Base of a 415 kg laden indoor robot, 500 a year. Datum: midway between the drive wheels, x forward, mm. Top at z 32.

Skirt inside: x 452.6/-432.6, y ±302.6, ends bowed R897.6, corners R115.6/R122.6. Wheels, axle z 82.5, moving ±12 vertically: tyres Ø165×50 from |y| 244, hubs Ø138 from 192, arms Ø96 from 180. Castors sweep R62 at (362,±165), shifting 3 rearward, and (-359,±120).

Uprights, all but the blocks welded, tenon centres (size along x × along y): rails (-150/140,±163) 30×6; walls (287/-175/-291,±30) 6×30; lugs (186,±242) 30×12; blocks (240/-90,±150) 16×20; posts (135/-160,±249), (-255,248) 16×4, (404,±84), (-319,-233), (-392,0) 4×16; catch (-233,-287.5) 20×12; stop (-233,75) 30×6.

M4 units: (-59/-7,±80), (167.5/198.5,-56/72), (359/405,±57), (-274/-190,196/276), (-258,97/147), (-140,47/97), (-205,94/150), (-104,52/92), (25/145,-135). M6 buffers: (-110,±186).

Gear motor, 2.2 kN along x: y -60, M6 from below x 28.4/53.4/103.4/128.4, 5 mm pins x 40.9/115.9.

All these uprights stand on this plate, so it also locates them. I cut it by laser from 6 mm S355: one flat part, 884 × 604 mm, with every position made in the same cut. Each tenon gets a slot 0.3 mm larger than itself, with up to 1 mm more across the thick plates, whose thickness varies.

Six millimetres gives the M4 screws 1.5 diameters of thread, so the electrical units need no nuts underneath. The M6 buffer studs get one diameter.

The wheel wells start at |y| 168, 12 mm inside the arms, since hubs and arms dip below the plate's top too. They are 176 mm long with 50 mm corners. The castor openings have a radius of 65 mm, nearly 3 more than the sweep, and the front pair is set 3 mm back for the castors' shift. They run out through the edge, because a closed hole would leave a strip of only about 11 mm at the front.

The gear motor's two pins fit tight and take its thrust; its screws have clearance.

The part in build123d (millimetres):

```python
"""Floor plate. Its underside is at z 0 here, and at z 26 in the robot; x and y are the robot's."""

import math
from build123d import *

HALF_WIDTH = 305
NOSE, TAIL = 455, 435
BOW = 900
NOSE_CORNER, TAIL_CORNER = 118, 125
FRONT, REAR = 1, -1
LEFT, RIGHT = 1, -1
SIDES = (RIGHT, LEFT)
COVER_WALL = 3.5
STROKE = 50
FLOOR_T = 6
SHEET = 4
PLATE = 6
THICK = 12
BLOCK = 20
TENON_PLAY = 0.3
RAIL_TENONS, WALL_TENONS, LONG_TENON, SHORT_TENON = (-150, 140), (-30, 30), 30, 16
RAIL_Y = 160
WALL_X = (284, -178, -294)  # rear faces of the three cross walls
WHEEL_WELL, WHEEL_WELL_R = 88, 50
POSTS = {FRONT: ((135, -235, 270), (135, 235, 90), (390, -84, 0), (390, 84, 0)), REAR: ((-160, -235, 270), (-160, 235, 90), (-305, -233, 180), (-255, 234, 90), (-378, 0, 180))}
POST_REACH = 16  # from the screw to the web's back
PIVOT = (200, 70)
PIVOT_BOSS_Y = (168, 232)
LUG_Y, LUG_R, LUG_HEEL = 236, 18, 46
BUFFER_X = -110
BUFFER_Y = 186
CASTOR_ROOM = 65
CASTOR_SWAY = 3  # the floor's front slots reach this much further back, since those castors swing with their rockers
CASTORS = ((362, -165), (362, 165), (-359, -120), (-359, 120))
SHAFT_X = (240, -90)
THROW = STROKE / 2
ARM_L = 65
ARM_REACH = math.sqrt(ARM_L**2 - THROW**2)
LEVER_L = 104  # longer than the arms, so that the crank rod carries only two thirds of the load
CRANK_THROW, LEVER_REACH = (size * LEVER_L / ARM_L for size in (THROW, ARM_REACH))
ROD_L = 130
BLOCK_Y = RAIL_Y - BLOCK
CRANK_X = SHAFT_X[0] - math.hypot(ROD_L, LEVER_REACH)
REDUCER_Y = -54
MOTOR_PLATE_SCREWS = (-50, -25, 25, 50)
SPRING_PIN = (5, 14)
SPRING_PIN_X = 37.5
TRAY_X = -233
BATTERY_Y = (-272, 62)
PACK_BUFFER_H = 10
PACK_STOP_Y = BATTERY_Y[1] + PACK_BUFFER_H
LATCH_Y = -280
CATCH_Y = (-299, -283.5, LATCH_Y - 1.5)
WHEEL_DRIVER_AT, WHEEL_DRIVER = (-33, 0), (96, 150, 31)
LIFT_DRIVER_AT, LIFT_DRIVER = (183, 8), (75, 118, 34)
COMPUTER_AT, COMPUTER = (382, 0), (90, 104, 45)
CONVERTERS_AT, CONVERTER = ((-232, 196), (-232, 276)), (44, 74, 24)
CONTACTORS_AT, CONTACTOR = ((-258, 122), (-140, 72)), (38, 40, 52)
RESISTOR_AT, RESISTOR = (-104, 72), (20, 30, 20)
SAFETY_AT, SAFETY = (85, -135), (42, 110, 70)
FUSE_AT, FUSE = (-205, 122), (34, 46, 24)
EAR = 10
X = Vector(1, 0, 0)
CLEAR = {3: 3.4, 4: 4.5, 5: 5.5, 6: 6.6, 8: 9, 10: 11}  # clearance holes


def corner_centre(tip, corner):
    return Vector(tip - BOW + math.sqrt((BOW - corner)**2 - (HALF_WIDTH - corner)**2), HALF_WIDTH - corner)


def plan(end, inset=0.0):
    """Half of the body from above, set in by inset."""
    tip, corner = (NOSE, NOSE_CORNER) if end == FRONT else (TAIL, TAIL_CORNER)
    turn, centre = math.asin((HALF_WIDTH - corner) / (BOW - corner)), corner_centre(tip, corner)
    rim = [centre + Vector(math.cos(a), math.sin(a)) * (corner - inset) for a in (turn, turn / 2 + math.pi / 4, math.pi / 2)]
    left, right = ([(end * p.X, side * p.Y) for p in rim] for side in (LEFT, RIGHT))
    with BuildSketch() as outline:
        with BuildLine():
            ThreePointArc(right[0], (end * (tip - inset), 0), left[0])
            ThreePointArc(*left)
            Polyline(left[2], (0, left[2][1]), (0, right[2][1]), right[2])
            ThreePointArc(*right[::-1])
        make_face()
    face = outline.face()
    return face if face.normal_at().Z > 0 else -face


def ears(at, size, turn=0, pairs=False):
    """The screws of an electrical unit that stands on the floor."""
    spots = [(x, side * (size[1] + EAR) / 2) for side in SIDES for x in ((-size[0] / 2 + 22, size[0] / 2 - 22) if pairs else (0,))]
    return [Vector(at) + Vector(spot).rotate(Axis.Z, turn) for spot in spots]


UNIT_SCREWS = [*ears(WHEEL_DRIVER_AT, WHEEL_DRIVER, pairs=True), *ears(LIFT_DRIVER_AT, LIFT_DRIVER, pairs=True), *ears(COMPUTER_AT, COMPUTER, pairs=True),
               *[p for at in CONVERTERS_AT for p in ears(at, CONVERTER, 90)], *[p for at in CONTACTORS_AT for p in ears(at, CONTACTOR)], *ears(FUSE_AT, FUSE), *ears(RESISTOR_AT, RESISTOR), *ears(SAFETY_AT, SAFETY, 90)]
LUG_TENON_X, CATCH_TENON = (LUG_R - LUG_HEEL) / 2, 12
CATCH_TENON_Y = CATCH_Y[2] - CATCH_TENON / 2
FLOOR_SLOTS = [*[((x, side * (RAIL_Y + PLATE / 2)), LONG_TENON, PLATE) for x in RAIL_TENONS for side in SIDES], *[((x + PLATE / 2, y), PLATE, LONG_TENON) for x in WALL_X for y in WALL_TENONS],
               *[((PIVOT[0] + LUG_TENON_X, side * (LUG_Y + THICK / 2)), LONG_TENON, THICK + 0.9) for side in SIDES], *[((x, side * (BLOCK_Y + BLOCK / 2 - 0.5)), SHORT_TENON, BLOCK + 1) for x in SHAFT_X for side in SIDES],
               *[(Vector(x, y) + X.rotate(Axis.Z, turn) * (POST_REACH - SHEET / 2), *(SHEET, SHORT_TENON)[::-1 if turn % 180 else 1]) for x, y, turn in POSTS[FRONT] + POSTS[REAR]],
               ((TRAY_X, CATCH_TENON_Y), BLOCK + 1, CATCH_TENON), ((TRAY_X, PACK_STOP_Y + PLATE / 2), LONG_TENON, PLATE)]

with BuildPart() as plate:
    with BuildSketch():
        add([plan(end, COVER_WALL - 0.4) for end in (FRONT, REAR)])
        with Locations(*[(0, side * (PIVOT_BOSS_Y[0] + 100)) for side in SIDES]):
            RectangleRounded(2 * WHEEL_WELL, 200, WHEEL_WELL_R, mode=Mode.SUBTRACT)
        with Locations(*[(x + 50 - CASTOR_SWAY if x > 0 else x - 50, y) for x, y in CASTORS]):
            SlotCenterToCenter(100, 2 * CASTOR_ROOM, mode=Mode.SUBTRACT)
        for middle, along, across in FLOOR_SLOTS:
            with Locations(middle):
                Rectangle(along + TENON_PLAY, across + TENON_PLAY, mode=Mode.SUBTRACT)
        with Locations(*UNIT_SCREWS):
            Circle(4 / 2, mode=Mode.SUBTRACT)
        with Locations(*[(CRANK_X + x, REDUCER_Y - THICK / 2) for x in MOTOR_PLATE_SCREWS]):
            Circle(CLEAR[6] / 2, mode=Mode.SUBTRACT)
        with Locations(*[(CRANK_X + side * SPRING_PIN_X, REDUCER_Y - THICK / 2) for side in SIDES]):
            Circle(SPRING_PIN[0] / 2, mode=Mode.SUBTRACT)
        with Locations(*[(BUFFER_X, side * BUFFER_Y) for side in SIDES]):
            Circle(6 / 2, mode=Mode.SUBTRACT)
    extrude(amount=FLOOR_T)

result = plate.part
```
